The rear of a motor can, built 200,000 times a year, must be closed by a part that carries the rotor's rear bearing, holds down the brush carrier's rim at 18.6 to 19.8 mm radius and lets cooling air in. Measured rearward from the shoulder of the can's 41 mm register, which is 2 mm deep and has its last 0.5 mm staked over, the 13 mm bearing lies from 1.5 to 5.5 mm and must slide under a wave washer of 12.6 by 10 mm that needs 0.8 mm and pushes with 15 N; the shaft ends at 6 mm and must be reachable from behind for pressing. Four carrier lugs 12.9 mm wide pass at 90 degree spacing, live terminals stand in two of them from 12.6 mm radius, and two 2.7 mm leads need tying down over a third at about 15 mm radius.

DC01 sheet of 1.5 mm, blanked and drawn, fills the register up to the staked rim; zinc plating protects it. Seat and rim are turned in one chucking, so the bearing runs true to the can. The rim is 41.04 mm across, 0.04 mm tight.

The drawn boss is 6.3 mm deep inside, which holds bearing and washer at working height. Its 13.01 mm bore lets the outer ring slide. A 9 mm hole in the floor keeps a ledge for the washer and admits an anvil to the shaft's end.

Four cuts, 13.5 mm wide and reaching in to 11 mm radius, pass the lugs and leave 1.6 mm between steel and terminals. The spokes between them press on the carrier's rim, and each has a 4 mm vent. In one cut a 5 mm tongue remains for the cable tie, with an 8 mm head that stops the tie from slipping off.

CAD program (CadQuery, mm):

```python
"""End plate."""

import cadquery as cq

BOSS_HOLE = 9
NOTCHES = 4
NOTCH_W = 13.2
SEAT_R = 20.5
SEAT_Z = 64
BEARING_D = 13
BEARING_W = 4
REAR_Z, REAR_SEAT = 65.5, BEARING_D + 0.01  # the rear one slides in an H7 seat
WAVE_H = 0.8
PLATE_T, PLATE_R, PLATE_CUT_R, PLATE_CUT_W, PLATE_CUT_CORNER = 1.5, SEAT_R + 0.02, 11, NOTCH_W + 0.3, 1.5  # tight in the register
PLATE_BEND, PLATE_VENT_D, PLATE_VENT_R, SIZING = 0.8, 4, 14, 0.15
PLATE_DEPTH = REAR_Z + BEARING_W + WAVE_H - SEAT_Z
TONGUE_W, TONGUE_END, TONGUE_HEAD = 5, 17.8, (8, 1.5)  # the leads are tied to it

PLATE_NECK, PLATE_BOSS_H = BEARING_D / 2 - SIZING, PLATE_DEPTH + PLATE_T
BOSS_R = PLATE_NECK + PLATE_T

# the disc with its boss, bent round inside and outside
plate = (
    cq.Workplane("XY")
    .circle(PLATE_R)
    .extrude(PLATE_T)
    .union(cq.Workplane("XY").circle(BOSS_R).extrude(PLATE_BOSS_H))
)
plate = plate.edges(
    cq.selectors.BoxSelector(
        (-BOSS_R - 1, -BOSS_R - 1, PLATE_T - 0.5),
        (BOSS_R + 1, BOSS_R + 1, PLATE_T + 0.5),
        boundingbox=True,
    )
).fillet(PLATE_BEND)
plate = plate.faces(">Z").edges().fillet(PLATE_BEND + PLATE_T)
plate = plate.cut(cq.Workplane("XY").circle(PLATE_NECK).extrude(PLATE_DEPTH))
plate = plate.faces("<Z").edges(cq.selectors.RadiusNthSelector(0)).fillet(PLATE_BEND + PLATE_T)

# bearing seat and boss hole
plate = plate.cut(cq.Workplane("XY").circle(REAR_SEAT / 2).extrude(PLATE_DEPTH))
plate = plate.cut(cq.Workplane("XY").circle(BOSS_HOLE / 2).extrude(PLATE_BOSS_H))

# notches, with the tongue left standing in one of them
tongue = (
    cq.Workplane("XY")
    .box(TONGUE_W, TONGUE_END, PLATE_T, centered=(True, False, False))
    .edges("|Z")
    .fillet(0.5)
)
head = (
    cq.Workplane("XY")
    .box(*TONGUE_HEAD, PLATE_T, centered=(True, False, False))
    .edges("|Z")
    .fillet(0.5)
    .translate((0, TONGUE_END - TONGUE_HEAD[1], 0))
)
notches = (
    cq.Workplane("XY")
    .polarArray(PLATE_R, 0, 360, NOTCHES)
    .rect(2 * (PLATE_R - PLATE_CUT_R), PLATE_CUT_W)
    .extrude(PLATE_T)
    .edges("|Z")
    .fillet(PLATE_CUT_CORNER)
    .cut(tongue.union(head))
)
vents = (
    cq.Workplane("XY")
    .polarArray(PLATE_VENT_R, 45, 360, NOTCHES)
    .circle(PLATE_VENT_D / 2)
    .extrude(PLATE_T)
)

result = plate.cut(notches).cut(vents)
```
